A wafer load port closes an opening in the front wall of a clean tool, which is kept at a slight overpressure. Its backplate needs a seal against that wall along the top edge, and the same piece must serve at the foot.

- Groove in the plate: 8 mm wide and 2 mm deep, its centre line 6 mm in from the plate's edge.
- Seals along the plate's two sides lie in the same groove. Their inner edges are 226 mm each side of the plate's centre, and no gap may stay at the corners.
- M8 bolts 440 mm apart pull plate and wall together until metal meets metal. The seal must not hold them apart.
- The groove stands upright and open while the port is hoisted and bolted on, and the seal must stay in it.
- Room temperature, 15 to 30 °C.
- 800 a year, with no tool above €3,000.

The plate has to close metal to metal, so the seal must disappear into a groove 2 mm deep and still press on the wall. I use closed-cell foam 3 mm thick, which is squeezed by a third.

Foam matters here because it gives up volume. The strip's section is 6 × 3 = 18 mm², and the groove's is 8 × 2 = 16 mm². Solid rubber of that size wouldn't fit, and would hold the plate off the wall. The closed cells keep air from passing through the strip itself.

The 6 mm width leaves 1 mm each side for the foam to spread. The side seals are 2 × 226 = 452 mm apart, and a strip of that length would only just meet them, with nothing left for error. Each side seal also has 1 mm of room in the groove. If both lie outward, they are 454 mm apart and 2 mm would stay open at the corners, more if the strip were cut short. So the strip is 455 mm long, which leaves 1 mm for a short cut. It is pressed in endwise, both ends first and the middle last, so that its ends bear on the side seals. If these lie inward, 450 mm apart, it is shortened by 5 mm or 1.1%, which the foam takes up.

An adhesive back holds the strip in the upright groove during hoisting. The strips are cut from self-adhesive sheet with a steel-rule die, a simple tool for a plain rectangle.

The model, in OpenSCAD:

```openscad
// End seal.

$fn = 96;

PORT_W = 470;
SEAL_W = 6;
SEAL_T = 3;
SEAL_INSET = 3;
SEAL_X = (PORT_W - SEAL_W) / 2 - SEAL_INSET;
SEAL_OVER = 3;  // longer than the space between the side seals: pressed in endwise
SEAL_L = 2 * SEAL_X - SEAL_W + SEAL_OVER;

translate([-SEAL_L / 2, -SEAL_W / 2, 0])
    cube([SEAL_L, SEAL_W, SEAL_T]);
```
